- The upper half of a drone's stabiliser surface, carrying its bending together with a lower half.
- Axes: x from the middle, y aft from the nose, z up from the mid-plane.
- Lower half: meets this one along the nose at z 0.
- End caps: flush with the outer face, starting at x ±240. Both are 16 mm thick at y 24 and 12.6 mm at y 133, with an elliptic nose.
- Inside: foam from x ±24 to ±226 with openings up to 43 x 42 mm, bonded to the skin, its top 1.2 mm under the outer face; also a web at y 123 to 126, and a 5 mm rib at x 0, bonded to the skin ahead of the servo and behind it.
- Servo and cradle: stand up through the surface within x -20 to 17, y 36 to 80.
- Elevator: its nose comes to y 133.6.
- Load: 16 N of lift between supports 584 mm apart.
- 120 a year, outdoors.

This is a shallow shell with one curved edge, 480 mm long, 133 mm wide and only 8 mm deep. It forms readily from ASA sheet, which stands up to sun and rain. A hollow tool keeps the outer face true. The rear edge and the ends stay open, so nothing locks in the tool, and the router trims them.

The wall is 1.1 mm. Lift of 16 N over 584 mm gives 1.2 N m, or 0.8 MPa in whole skins. It peaks in the middle, where the window takes 48 mm out of this one: there the two skins alone would carry it at 1.2 MPa. Over a 42 mm opening in the foam, the skin buckles only near 5 MPa, and so does the strip behind the window, which rib, foam and web hold.

It is trimmed at z 0.1, which leaves a bond line to the lower half at the nose. The rear edge at y 133 leaves 0.6 mm to the elevator. A window 42 x 48 mm with 2.5 mm corners lets the servo and its cradle through with about 2 mm to spare.

The model, in CadQuery:

```python
"""Upper stabiliser skin. Its nose lies at y 931 here, not at y 0."""

import cadquery as cq

SEAM = 0.1  # bond line at a skin's edge
SKIN = 1.1
SERVO_AHEAD = 72
STAB_Y, STAB_BACK, STAB_NOSE, STAB_HALVES = 931, 1064, 24, (8, 6.3)
STAB_SKIN_X = 240
ELEVATOR_Y = 1070
ELEVATOR_SERVO_X = 12
ELEVATOR_WINDOW = (ELEVATOR_SERVO_X - 13, ELEVATOR_Y - SERVO_AHEAD - 9, 42, 48)


def stab_body(inset=0, back=STAB_BACK):
    """The stabiliser's section, in y and z, drawn out along the span: an elliptic nose and straight flanks."""
    widest = STAB_Y + STAB_NOSE
    front, rear = STAB_HALVES[0] - inset, stab_half(back) - inset
    return (
        cq.Workplane("YZ", origin=(-STAB_SKIN_X, 0, 0))
        .moveTo(widest, front)
        .ellipseArc(STAB_NOSE - inset, front, 90, 270)
        .lineTo(back, -rear)
        .lineTo(back, rear)
        .close()
        .extrude(2 * STAB_SKIN_X)
    )


def stab_half(y):
    return STAB_HALVES[0] + (STAB_HALVES[1] - STAB_HALVES[0]) * (y - STAB_Y - STAB_NOSE) / (STAB_BACK - STAB_Y - STAB_NOSE)


ROUTER_R = 2.5  # inside corners of routed openings


def stab_window():
    return (
        cq.Workplane("XY")
        .center(*ELEVATOR_WINDOW[:2])
        .rect(*ELEVATOR_WINDOW[2:])
        .extrude(20)
        .edges("|Z")
        .fillet(ROUTER_R)
    )


# everything below the bond line
below = (
    cq.Workplane("XY", origin=(0, (STAB_Y + STAB_BACK) / 2, SEAM))
    .rect(2 * STAB_SKIN_X + 20, STAB_BACK - STAB_Y + 20)
    .extrude(-20)
)

skin = stab_body().cut(stab_body(SKIN, STAB_BACK + 1)).cut(below).cut(stab_window())

result = skin
```
